This tray carries an 11 kg mains-powered plate reader on 8 mm feet. In mm from the case's left front corner at bench level (x/y), the cover meets it at z 68 round the joined rectangles 0–424/0–329, 21–552/206–378 and 108–573/−10–335, in a rebate 1.7–3.8 inside the edge and 2.5 high that stops at rear windows (x 299.5–396.5, 463–521); the cover's M4 bosses end at z 122 over 16/14, 402/14, 51/362, 270/362, 535/362, and at z 57.5 over 561/10, 561/320. An aluminium deck, up to 45 °C, lies at z 59.65 with M4 threads at 90/42, 385/42, 50/250, 240/338, 532/214, 532/318 and drains a 30 ml spill at 298/127; a port plate inside the rear wall at z 26 has sockets 53 x 12.5 at x 350.5 and 12 round at x 418, M3 threads at x 309.5, 392.5, 434.5, and takes 50 N; 1,500 a year.

The tray must locate a cover, hold an aluminium deck without fighting it, and let the screws of both in from below. Injection moulding makes the towers, tongue and vents in one piece, and 1,500 a year can carry the tool. PC-ABS V0 is flame-retardant, as mains parts lie inside. Walls are 3.5 mm, with 2° draft.

- **Deck posts:** 5.5 mm holes for M4. Over 482 mm and 25 K, plastic outgrows aluminium by 482 x 25 x 51 x 10⁻⁶ = 0.6 mm.
- **Towers:** hollow and open below, so heads and driver fit inside, under 4 mm caps. Their roots at the floor are rounded 1.75 mm to spread stress.
- **Plinth corners, too sharp as drawn:** inside, the plinth's ends meet the floor, front and rear with a radius of only 0.5 mm, and the floor meets front and rear with 1 mm, so a knock on the feet can start a crack there. Round them all 1.75 mm, half the wall; with the outside left as it is, the wall grows to no more than about 4 mm at the edges.
- **Seam:** a 1.55 mm tongue enters the rebate and leaves a 0.5 mm gap outside.
- **Floor:** nine 70 x 4 mm slots, one of them under the drain, and nine more to the right.
- **Ports:** if one M3 head takes all 50 N, it presses the wall with 50 / 14.5 mm² = 3.45 MPa.

The model, in CadQuery:

```python
"""Lower shell."""

from math import cos, radians, sin, tan
import cadquery as cq

SEAM = 68
REVEAL = 0.5
DRAFT = 2
EDGE_R = 4
BODY = (0, 424, 0, 329, 180)
BLOCK = (21, 552, 206, 378, 170)
SHELF = (108, 573, -10, 335, 82)
PLINTH = (25, 551, 20, 371, 8)
RIM_Z, RIM_R, BUMPER_R = 54, 6, 11
LANE = 115
GROOVE_PITCH = 11.2
PLINTH_GROOVES = 46
FAN_AT = (348, 113)
FAN_WINDOW = (97, 88.5, 152.5)
INLET_AT = (492, 88.5)
INLET_WINDOW = (58, 55, 109.5)
REAR_WINDOWS = [(FAN_AT[0], FAN_WINDOW), (INLET_AT[0], INLET_WINDOW)]
PORT_AT = (350.5, 26)
DIN_X = 67.5
PORT_SCREWS = (-41, 42, 84)
FLUTE_X = 288
WALL, TONGUE, ROOT_R = 3.5, 2.5, 1.75  # ROOT_R, half the wall, rounds the towers' roots at the floor and the cove under the rim
TOWER_Z, TOWER_CAP, TOWER_DRAFT = 122, 4, 0.75  # hollow towers for the case screws
TOWERS = [(16, 14), (402, 14), (51, 362), (270, 362), (535, 362)]
SHELF_SCREWS = [(561, 10), (561, 320)]
DECK_POSTS = [(90, 42), (385, 42), (50, 250), (240, 338), (532, 214), (532, 318)]
VENTS = [(258, LANE), (470, LANE)]  # in the floor; the deck's drain is over the first group
DECK_T = 6.35
M4_COARSE = 4.8  # ISO 273 coarse, for the case screws: the two shells shrink differently
DECK = 66
PANEL_Y = 367
LEAN = tan(radians(DRAFT))
FLOOR_Z, DECK_UNDER = PLINTH[4] + WALL, DECK - DECK_T


def span(plane, x0, x1, y0, y1):
    """A rectangle between its sides, on the plane."""
    return cq.Workplane(plane).moveTo((x0 + x1) / 2, (y0 + y1) / 2).rect(x1 - x0, y1 - y0)


def bores(z, places, d, depth):
    """Flat-bottomed holes, down from the height z."""
    return cq.Workplane(origin=(0, 0, z)).pushPoints(places).circle(d / 2).extrude(-depth)


def arch(y0, y1, z, r0, r1):
    """A side view with drafted front and rear: (y, z, corner radius)."""
    rise, root = (SEAM - z) * LEAN, SEAM + 10
    return [(y0 - 10 * LEAN, root, 0), (y0 + rise, z, r0), (y1 - rise, z, r1), (y1 + 10 * LEAN, root, 0)]


def mass(x0, x1, outline, inset):
    """One block of the case: its side view between two drafted ends, with rounded edges."""
    view = cq.Workplane("YZ", origin=(x0 - 5, 0, 0)).polyline([c[:2] for c in outline]).close()
    if inset:
        view = view.offset2D(-inset)
    block = view.extrude(x1 - x0 + 10)
    for side, corner in zip(("<Y", ">Y"), outline[1:-1]):
        block = block.edges("|X and <Z").edges(side).fillet(corner[2] - inset)
    left, right = x0 + inset, x1 - inset
    front = (
        cq.Workplane("XZ")
        .polyline([
            (left + SEAM * LEAN, 0),
            (right - SEAM * LEAN, 0),
            (right + 20 * LEAN, SEAM + 20),
            (left - 20 * LEAN, SEAM + 20),
        ])
        .close()
        .extrude(400, both=True)
    )
    return block.intersect(front).faces("<X or >X").edges("not >Z").fillet(EDGE_R - inset)


def seam_outline(inset):
    """The case's outline at the seam, as high as the tongue."""
    plan = cq.Workplane()
    for x0, x1, y0, y1, _ in (BODY, BLOCK, SHELF):
        plan = plan.union(
            span(cq.Plane.XY((0, 0, SEAM - REVEAL)), x0 + inset, x1 - inset, y0 + inset, y1 - inset)
            .extrude(TONGUE + REVEAL)
            .edges("|Z")
            .fillet(EDGE_R - inset)
        )
    return plan


def towers(grow=0):
    """The screw towers' hollows, open below; grown, their outsides. The rear ones run out as channels in the plinth."""
    slope = tan(radians(TOWER_DRAFT))
    part = cq.Workplane()
    for places, top, r in ((TOWERS, TOWER_Z, 4.3 + grow), (DECK_POSTS, DECK_UNDER, 5.3 + grow)):
        for x, y in places:
            foot = (RIM_Z if y < PLINTH[2] else PLINTH[4]) - 1
            head = top - (0 if grow else TOWER_CAP)
            part = part.union(
                cq.Solid.makeCone(
                    r + (top - foot) * slope, r + (top - head) * slope, head - foot, cq.Vector(x, y, foot), cq.Vector(0, 0, 1)
                )
            )
            if y > PLINTH[3] - 15:
                roof, wide = (RIM_Z + WALL, r) if grow else (RIM_Z, r - 0.3)
                low, high = wide + (top - foot) * slope, wide + (top - roof) * slope
                part = part.union(
                    cq.Workplane("XZ", origin=(x, y, foot))
                    .polyline([(-low, 0), (low, 0), (high, roof - foot), (-high, roof - foot)])
                    .close()
                    .extrude(y - PLINTH[3] - 2)
                )
    return part


def tower_walls(skin):
    """The towers' outsides, rounded into the floor and into the plinth's rear wall"""
    x0, x1, y0, y1, z = PLINTH
    a = radians(DRAFT)
    floor = cq.Plane.XY((0, 0, FLOOR_Z))
    rear = cq.Plane(
        (
            0,
            y1 - (SEAM - PORT_AT[1]) * LEAN - WALL / cos(a) - PORT_AT[1] * sin(a),
            PORT_AT[1] * (1 - cos(a)),
        ),
        (1, 0, 0),
        (0, -cos(a), sin(a)),
    )
    outsides = towers(3)
    part = cq.Workplane()
    for face, low, high in ((floor, y0, y1 - WALL), (rear, z + 1, RIM_Z - 2)):

        def at_root(edge):
            p = face.toLocalCoords(edge.Center())
            return abs(p.z) < 0.01 and x0 + 5 < p.x < x1 - 5 and low + 0.1 < p.y < high - 0.1

        rooted = span(face, x0 + 4.5, x1 - 4.5, low, high).extrude(-1).union(outsides)
        part = part.union(rooted.edges().filter(at_root).fillet(ROOT_R))
    above = cq.Workplane(origin=(0, 0, SEAM)).box(600, 400, 60, centered=False)
    return part.intersect(skin.union(above))


def plinth(inset):
    """The plinth, with a cove wherever the rim stands out far enough for one"""
    x0, x1, y0, y1, _ = PLINTH
    z = RIM_Z + inset
    block = mass(x0, x1, arch(*PLINTH[2:], 4.5, 4.5), inset)
    rim = cq.Workplane(origin=(x0 - 20, y0 - 20, z)).box(x1 - x0 + 40, y1 - y0 + 40, 2, centered=False)
    coved = (
        block.union(rim)
        .edges(cq.selectors.BoxSelector((x0 - 10, y0 - 10, z - 0.1), (x1 + 10, y1 + 10, z + 0.1)))
        .fillet(ROOT_R + inset)
    )
    seam = cq.Plane.XY((0, 0, SEAM))
    reach = (
        span(seam, x0 - 5, x1 + 5, y0 - 5, BODY[3] - RIM_R - 1)
        .extrude(-20, taper=DRAFT)
        .union(span(seam, x0 + 5, x1 - 5, y0, y1 + 2).extrude(-20, taper=DRAFT))
    )
    return coved.intersect(reach).union(block)


def groove(width, height, way):
    """A groove with sides at 55 degrees that follows the plinth's draft down; way is 1 in the front, -1 in the rear."""
    wide, narrow, y = width / 2, width / 2 - height / tan(radians(55)), way * height / 2
    outline = cq.Wire.makePolygon(
        [cq.Vector(-wide, -y, 0), cq.Vector(wide, -y, 0), cq.Vector(narrow, y, 0), cq.Vector(-narrow, y, 0)], close=True
    )
    return cq.Solid.extrudeLinear(outline, [], cq.Vector(0, way * 50 * LEAN, -50))


def lower_skin(inset=0):
    """The lower shell as a solid; with an inset, the room inside it."""
    skin = (
        mass(*BODY[:2], arch(*BODY[2:4], RIM_Z, RIM_R, RIM_R), inset)
        .union(mass(*BLOCK[:2], arch(*BLOCK[2:4], RIM_Z, RIM_R, 5), inset))
        .union(mass(*SHELF[:2], arch(*SHELF[2:4], RIM_Z, BUMPER_R, 5), inset))
        .union(plinth(inset))
    )
    if not inset:
        # grooves in the plinth's front, and the flute in its rear
        top = RIM_Z - ROOT_R
        front = groove(4, 2, 1)
        grooves = (
            cq.Workplane(origin=((PLINTH[0] + PLINTH[1]) / 2, PLINTH[2] + (SEAM - top) * LEAN, top))
            .rarray(GROOVE_PITCH, 1, PLINTH_GROOVES, 1)
            .eachpoint(lambda loc: front.moved(loc), True)
        )
        flute = groove(10, 4, -1).translate(cq.Vector(FLUTE_X, PLINTH[3] - (SEAM - top) * LEAN, top))
        skin = skin.cut(grooves).cut(cq.Workplane(obj=flute))
    return skin


def port_openings():
    openings = (
        cq.Sketch()
        .rect(57, 15)
        .vertices()
        .fillet(1.5)
        .reset()
        .push([(DIN_X, 0)])
        .circle(13.5 / 2)
        .reset()
        .push([(x, 0) for x in PORT_SCREWS])
        .circle(3.6 / 2)
    )
    return (
        cq.Workplane("XZ", origin=(PORT_AT[0], PLINTH[3], PORT_AT[1]))
        .placeSketch(openings)
        .extrude(7, taper=0.75)
    )


def make_lower_shell():
    skin = lower_skin()
    brim = cq.Plane.XY((0, 0, SEAM - REVEAL))
    shell = skin.cut(lower_skin(WALL)).cut(span(brim, -50, 650, -50, 450).extrude(50))

    tongue = seam_outline(1.9).cut(seam_outline(WALL - 0.05))
    for x, window in REAR_WINDOWS:
        tongue = tongue.cut(
            span(brim, x - window[0] / 2, x + window[0] / 2, PANEL_Y, BLOCK[3]).extrude(TONGUE + REVEAL)
        )

    shell = shell.union(tongue).union(tower_walls(skin)).cut(towers())
    for places, z in ((TOWERS, TOWER_Z), (SHELF_SCREWS, RIM_Z + WALL)):
        shell = shell.cut(bores(z, places, M4_COARSE, TOWER_CAP))
    shell = shell.cut(bores(DECK_UNDER, DECK_POSTS, 5.5, TOWER_CAP))  # oversize, for shrinkage and heat

    vents = (
        cq.Workplane(origin=(0, 0, FLOOR_Z))
        .pushPoints([(x + 10 * i, y) for x, y in VENTS for i in range(-4, 5)])
        .slot2D(70, 4, 90)
        .extrude(-WALL, taper=DRAFT)
    )
    return shell.cut(vents).cut(port_openings())


result = make_lower_shell()
```
